- A spring that makes a toy's arm click round and stay put. There is one at each shoulder: 200,000 a year.
- All distances are from the shoulder axis.
- It works on a plastic disc of radius 12, which has 24 round notches in its rim: 2 mm radius, 0.5 deep and 4.6 wide along the axis.
- The arm with its heaviest weapon pulls with 0.04 N m. At least twice that should hold it, yet a three-year-old must be able to turn it.
- It is held in two sockets in the housing, centred 11.5 to either side. Their mouths are 15.4 away and their floors 18.6; their section will suit the spring.
- It is fitted by hand from the open side of the housing, with no room for a screw.

With two sockets and no screw, the simple shape is a bridge: a flat strip across the disc with a leg pressed into each socket and a nose in the middle. Acetal springs back well, slides easily on a plastic disc and can be moulded with the nose in one piece.

The strip is 1.2 mm thick and 4.2 wide, just narrower than the notches, over a 23 mm span. Held at both ends, its stiffness is 192EI/L³, about 26 N/mm. Free, the nose reaches 0.3 mm past the bottom of a notch, so it always presses, with 7 to 8 N when new. Acetal relaxes under a standing load, and within months about half of that is gone. On a crest it is pushed back some 0.8 mm, for 17 to 21 N. Bending strain there is 12 × 0.8 × 1.2/23² = 2.2 %, which acetal can take again and again.

The nose has 40° flanks and a 1.9 mm outer radius, so it beds in the 2 mm notches. I estimate that it holds 0.16 N m when new; that needs a test. Once half the preload is gone it still holds about 0.11, and twice the arm's pull is 0.08. A 1 mm strip would be too weak to last: 1.2 mm is 1.2³ = 1.7 times as stiff, and the thinner strip would hold 0.09 N m when new but only about 0.065 relaxed. At the hand, some 80 mm out, 2 to 3 N turns the arm, which a three-year-old can manage. The housing's designer is asked for sockets that suit legs of 1.2 × 4.2 mm. The test should include leaves that have sat in a notch for months.

CAD program (CadQuery, mm):

```python
"""Detent leaf. A bridge whose legs are pressed into the torso's back. Drawn free: its nose reaches into the detent disc by its preload."""

import math
import cadquery as cq

LEAF_T = 1.2  # at 1 it would hold too little once the acetal has relaxed
LEAF_W = 4.2
LEAF_SPAN = 23
LEAF_Z = 13.6
LEAF_FOOT = 18.6
LEAF_NOSE_R, LEAF_FLANK, LEAF_PRESS = 1.3, 40, 0.3
DISC_R = 12
NOTCH_DEPTH = 0.5


def slope(degrees):
    return math.tan(math.radians(degrees))


def flip(points):
    return [(-p[0], *p[1:]) for p in points]


apex = DISC_R - NOTCH_DEPTH - LEAF_PRESS + LEAF_T / 2 - LEAF_NOSE_R * (1 / math.cos(math.radians(LEAF_FLANK)) - 1)
top = LEAF_FOOT + 2 * LEAF_NOSE_R  # the loop closes above the feet and is cut off there
half = [(0, apex), ((LEAF_Z - apex) / slope(LEAF_FLANK), LEAF_Z), (LEAF_SPAN / 2, LEAF_Z), (LEAF_SPAN / 2, top)]
loop = cq.Wire.makePolygon([cq.Vector(*p) for p in flip(half[:0:-1]) + half], close=True)
loop = loop.fillet(LEAF_NOSE_R, loop.Vertices())

above_feet = cq.Workplane("XY", origin=(0, LEAF_FOOT, 0)).box(
    2 * LEAF_SPAN, LEAF_FOOT, 2 * LEAF_W, centered=(True, False, True)
)
leaf = (
    cq.Workplane("XY")
    .newObject([*loop.offset2D(LEAF_T / 2), *loop.offset2D(-LEAF_T / 2)])
    .toPending()
    .extrude(LEAF_W / 2, both=True)
    .cut(above_feet)
)

result = leaf
```
